- Visible lower housing of a dog ball launcher. It carries the upper housing and the funnel.
- Datum: floor, body centre; mm; front is −y.
- Outer surface at heights 0/80/160/240: half width 124/119/109/96, front 137/134/116/75, rear 135/128/111/86. In plan a superellipse, exponent 3.8/2.5/2/2 in front and 2.2 at the rear.
- Base: meets the lower edge at z 14, arching to 35 at the front between x ±85. Four posts, seats at z 100, at (±47, −103) and (±71, 60), with 3.3 holes.
- Upper shell, 2 thick: joint at z 110/149/174/189 for y −128/−64/0/104.
- Funnel: four bosses end at z 206, at (±77, 6) and (±57, 48). Lifting pulls the rear two with 28 N each.
- Control strip on the front: 21 wide, top radius 8, from the lower edge to z 91. The shell slides down over it.
- Charging plug at the rear: 12.4 x 6.5, z 23.2.
- 150 N down from the upper shell.
- 50,000 a year, indoors and garden.

This is a large visible skin with many fixing points, so it is injection moulded in ABS. The melt has a long way to run, and most of the wall is therefore 2.3 mm. A lip rises 3 mm inside the joint, with 0.2 mm of play, and centres the upper shell.

The funnel's bosses end far above any floor. Four hollow towers reach up to them, each tied to the wall by a ribbed shelf 18 mm wide. Their bores let a screw and its driver in from below, and a 2 mm seat at the top takes the head. With 28 N on a rear tower, the shelf carries the pull into the wall.

Four bosses come down to z 100 and take tapping screws through the base's posts.

The strip's notch is open at the lower edge, so the shell can be lowered over the strip. The notch and the 13.4 x 7.6 mm charging hole lie across the mould's opening direction, and each needs a slide.

The part in build123d (millimetres):

```python
"""Lower shell."""

from functools import cache
from math import atan, cos, hypot, prod, radians, sin, tan
from build123d import *

WALL = 2  # shells
LOWER_WALL = 2.3  # the melt's way is longest in the lower shell
THIN = 1.8  # walls of the towers
RIB = 1.2
DRAFT = 1  # degrees
RIB_DRAFT = 0.6  # degrees
BOSS, PILOT, CLEAR = 6.2, 2.3, 3.3  # for 2.9 mm tapping screws
GRIP = 7  # a tapping screw's length in its boss
WELL = 7  # room for a screw head and its driver
SKIN = [(0, 137, 135, 124, 3.8), (80, 134, 128, 119, 2.5), (160, 116, 111, 109, 2), (240, 75, 86, 96, 2)]
REAR_FULLNESS = 2.2
STATIONS = [120 + 7.5 * k for k in range(48)]  # degrees round the body
SEAM = [(-128, 110), (-64, 149), (0, 174), (104, 189)]  # y and height of the joint between the shells
EDGE_Z, ARCH_RISE, ARCH_HALF = 14, 21, 85  # lower edge of this shell, and its arch at the front
LIP_HIGH, LIP_PLAY = 3, 0.2
STRIP_Z, STRIP_W, STRIP_H, STRIP_R, STRIP_DEEP = 63, 21, 55.4, 8, 2
STRIP_PLAY = 0.25
SIDE_TOWER, REAR_TOWER, REAR_POST, FRONT_POST = (77, 6, 176.5), (57, 48, 187), (71, 60, 187), (47, -103, 120)
SHELF_W, TOWER_TOP, POST_Z, SEAT_T = 18, 206, 100, 2
BOARD_T = 1.6
CHARGE_AT = (0, 116.5, 20)
PORT_Z, PORT_SIZE = CHARGE_AT[2] + BOARD_T + 1.6, (13.4, 7.6)  # passes a USB Type-C plug's 12.35 x 6.5 body


def through(rows, at, column=1):
    """The smooth curve through a table's rows."""
    return sum(r[column] * prod((at - o[0]) / (r[0] - o[0]) for o in rows if o is not r) for r in rows)


def skin_radius(angle, z):
    c, s = cos(radians(angle)), sin(radians(angle))
    long, n = (through(SKIN, z, 1), through(SKIN, z, 4)) if s < 0 else (through(SKIN, z, 2), REAR_FULLNESS)
    return (abs(c / through(SKIN, z, 3)) ** n + abs(s / long) ** n) ** (-1 / n)


def skin_point(angle, z):
    r = skin_radius(angle, z)
    return Vector(r * cos(radians(angle)), r * sin(radians(angle)), z)


def edge_z(p):
    return EDGE_Z + ARCH_RISE * (p.Y < 0) * cos(radians(90) * min(abs(p.X) / ARCH_HALF, 1) ** 1.8) ** 2


def seam_z(p):
    return through(SEAM, p.Y)


def ring(level, inset=0, rise=0, lift=0):
    """Points round the body: on the skin at level + rise, set in by a wall of that thickness, then lifted straight up."""
    points = []
    for angle in STATIONS:
        z = EDGE_Z
        for _ in range(12):
            z = level(skin_point(angle, z)) if callable(level) else level
        z += rise
        normal = (skin_point(angle + 0.1, z) - skin_point(angle - 0.1, z)).cross(skin_point(angle, z + 1) - skin_point(angle, z - 1)).normalized()
        level_part = Vector(normal.X, normal.Y, 0)
        points.append(skin_point(angle, z) - level_part * (inset / level_part.length ** 2) + Vector(0, 0, lift))
    return points


def wall(low, high, inset=0, low_rise=0, high_rise=0, steps=6):
    """Rings up the skin from one level to another."""
    height = lambda level, p: level(p) if callable(level) else level
    return [ring(lambda p: height(low, p) * (1 - k / steps) + height(high, p) * k / steps, inset, low_rise + (high_rise - low_rise) * k / steps) for k in range(steps + 1)]


def scaled(points, factor, z=None):
    return [Vector(p.X * factor, p.Y * factor, p.Z if z is None else z) for p in points]


def lofted(*bands, closed=False, start=0):
    """A solid lofted smoothly through each list of rings, and straight from one list to the next; its ends are flat, or it closes on itself."""
    curves = [[Wire([Edge.make_spline(r[start:] + r[:start], periodic=True, parameters=list(range(len(r) + 1)))]) for r in band] for band in bands]
    steps = [[a[-1], b[0]] for a, b in zip(curves, curves[1:] + curves[:closed]) if (a[-1] @ 0 - b[0] @ 0).length > 1e-6]
    faces = [f for band in curves if len(band) > 2 for f in Shell.make_loft(band).faces()]
    faces += [Face.make_surface_from_curves(band[0].edge(), band[1].edge()) for band in curves + steps if len(band) == 2]
    solid = Solid(Shell(faces if closed else faces + [Face(curves[0][0]), Face(curves[-1][-1])]))
    return solid if solid.volume > 0 else Solid(solid.wrapped.Complemented())


def post(d, z0, z1, draft=DRAFT):
    """A round boss or hole, d across at z0, that narrows toward z1."""
    on, long = Plane((0, 0, z0), x_dir=(-1, 0, 0), z_dir=(0, 0, z1 - z0)), abs(z1 - z0)
    return Solid.make_cone(d / 2, d / 2 - long * tan(radians(draft)), long, on) if draft else Solid.make_cylinder(d / 2, long, on)


def pilot(mouth, end, d=PILOT):
    """The hole for a tapping screw, drafted, and of its nominal size where the thread grips."""
    return post(d + GRIP * d / PILOT * tan(radians(RIB_DRAFT)) / 2, mouth, end, RIB_DRAFT)


def slab(w, h, z0, z1, r=0, draft=DRAFT):
    """A block or pocket, w by h at z0 with corners of radius r, that narrows toward z1."""
    less = abs(z1 - z0) * tan(radians(draft))
    with BuildPart() as block:
        for z, inset in ((z0, 0), (z1, less)):
            with BuildSketch(Plane.XY.offset(z)):
                RectangleRounded(w - 2 * inset, h - 2 * inset, r - inset) if r else Rectangle(w - 2 * inset, h - 2 * inset)
        loft(ruled=True)
    return block.part


def rib(a, b, z, high_a, high_b=None, t=RIB):
    """A rib from a to b with its root at z; a negative height hangs."""
    way = (Vector(*b[:2]) - Vector(*a[:2])).normalized()
    side, ends = Vector(-way.Y, way.X), []
    for at, high in ((a, high_a), (b, high_a if high_b is None else high_b)):
        root, tip = Vector(*at[:2], z), t / 2 - abs(high) * tan(radians(RIB_DRAFT))
        ends.append(Wire.make_polygon([root - side * t / 2, root + side * t / 2, root + side * tip + Vector(0, 0, high), root - side * tip + Vector(0, 0, high)]))
    return Solid.make_loft(ends, ruled=True)


def both_sides(*places):
    return [(side * p[0], p[1]) for p in places for side in (-1, 1)]


STRIP_LEAN = atan((skin_radius(-90, STRIP_Z - 1) - skin_radius(-90, STRIP_Z + 1)) / 2)
STRIP = Plane(skin_point(-90, STRIP_Z), x_dir=(1, 0, 0), z_dir=(0, -cos(STRIP_LEAN), sin(STRIP_LEAN)))
PORT = Plane((0, 0, PORT_Z), x_dir=(-1, 0, 0), z_dir=(0, 1, 0))
TOWERS, POSTS = both_sides(SIDE_TOWER, REAR_TOWER), both_sides(FRONT_POST, REAR_POST)


def lip_ring(inset, lift=0):
    return ring(seam_z, inset, LIP_HIGH, lift)


@cache
def lower_room():
    """All that lies inside the middle of the lower shell's wall and lip."""
    foot, lid = ring(edge_z, WALL / 2, 0.3), lip_ring(2.8, -0.3)
    return lofted([scaled(foot, 1.9, -40)], [scaled(foot, 1.9)], wall(edge_z, seam_z, WALL / 2, 0.3, -2), [ring(seam_z, 3, -0.5)], [lid], [scaled(lid, 0.96)], [scaled(lid, 0.8, 215)], start=2)


def shelves():
    """Each shelf's frame, with x toward the wall, and its length."""
    return [(Plane((side * x, y, z), x_dir=(side * x, y, 0), z_dir=(0, 0, 1)), 131 - hypot(x, y)) for x, y, z in (SIDE_TOWER, REAR_TOWER, FRONT_POST) for side in (-1, 1)]


def tower_bores():
    with BuildPart() as bores:
        for column in (SIDE_TOWER, REAR_TOWER):
            with Locations(*both_sides(column)):
                add(post(WELL, TOWER_TOP - SEAT_T, column[2] - 6, -DRAFT))
    return bores.part


def post_bores():
    with BuildPart() as bores:
        with Locations(*both_sides(REAR_POST)):
            add(post(WELL - 1.5, POST_Z + 12, REAR_POST[2] + 2, -DRAFT))
    return bores.part


def strip_shape(play, z0, z1, draft):
    """The strip's outline, round at the top and square where it meets the base."""
    with BuildPart() as shape:
        with Locations((0, -10)):
            add(slab(STRIP_W + 2 * play, STRIP_H + 20 + 2 * play, z0, z1, STRIP_R + play, draft))
        split(bisect_by=Plane((0, -STRIP_H / 2 - 30 * play, 0), z_dir=(0, 1, 0)))
    return shape.part


def strip_notch():
    """The notch in the shell's lower edge, which slides down over the strip."""
    with BuildPart() as notch:
        with Locations(Plane(STRIP.offset(-STRIP_DEEP).origin, x_dir=(1, 0, 0), z_dir=(0, -1, 0))):
            add(strip_shape(STRIP_PLAY, -6, 50, -DRAFT))
    return notch.part


def port_hole():
    with BuildPart() as hole:
        with Locations(PORT):
            add(slab(*PORT_SIZE, 129, 180, 3, -DRAFT))
    return hole.part


@cache
def make_lower_shell():
    lip = [[ring(seam_z, WALL + LIP_PLAY)], [lip_ring(WALL + LIP_PLAY + 0.2)], [lip_ring(3.4)], [lip_ring(3.3, -5)]]
    with BuildPart() as fittings:
        for frame, long in shelves():
            with Locations(frame):
                with Locations(((long - SHELF_W / 2) / 2, 0)):
                    add(slab(long + SHELF_W / 2, SHELF_W, 0, -WALL, SHELF_W / 2 - 0.5))
                for y in (-SHELF_W / 2 + 1, SHELF_W / 2 - 1):
                    add(rib((0, y), (long, y), -1, -3, -0.6 * long, 1.4))
        for column in (SIDE_TOWER, REAR_TOWER):  # towers that carry the funnel
            with Locations(*both_sides(column)):
                add(post(WELL + 2 * THIN, TOWER_TOP, column[2] - 1, -DRAFT))
        with Locations(*both_sides(REAR_POST)):  # posts that meet those of the base
            add(post(WELL + 1.5, POST_Z + 10, REAR_POST[2] - 1, -DRAFT))
            add(post(BOSS, POST_Z, POST_Z + 11, -DRAFT))
        with Locations(*both_sides(FRONT_POST)):
            add(post(BOSS, POST_Z, FRONT_POST[2] - 1, -DRAFT))
        add(lower_room(), mode=Mode.INTERSECT)
    with BuildPart() as shell:
        add(lofted(wall(edge_z, seam_z), *lip, wall(edge_z, seam_z, LOWER_WALL, 16, -6)[::-1], [ring(edge_z, WALL)], closed=True))
        add(fittings.part)
        add([strip_notch(), port_hole(), tower_bores(), post_bores()], mode=Mode.SUBTRACT)
        with Locations(*TOWERS):
            add(post(CLEAR, TOWER_TOP - SEAT_T, TOWER_TOP, 0), mode=Mode.SUBTRACT)
        with Locations(*POSTS):
            add(pilot(POST_Z, FRONT_POST[2]), mode=Mode.SUBTRACT)
    return shell.part


result = make_lower_shell()
```
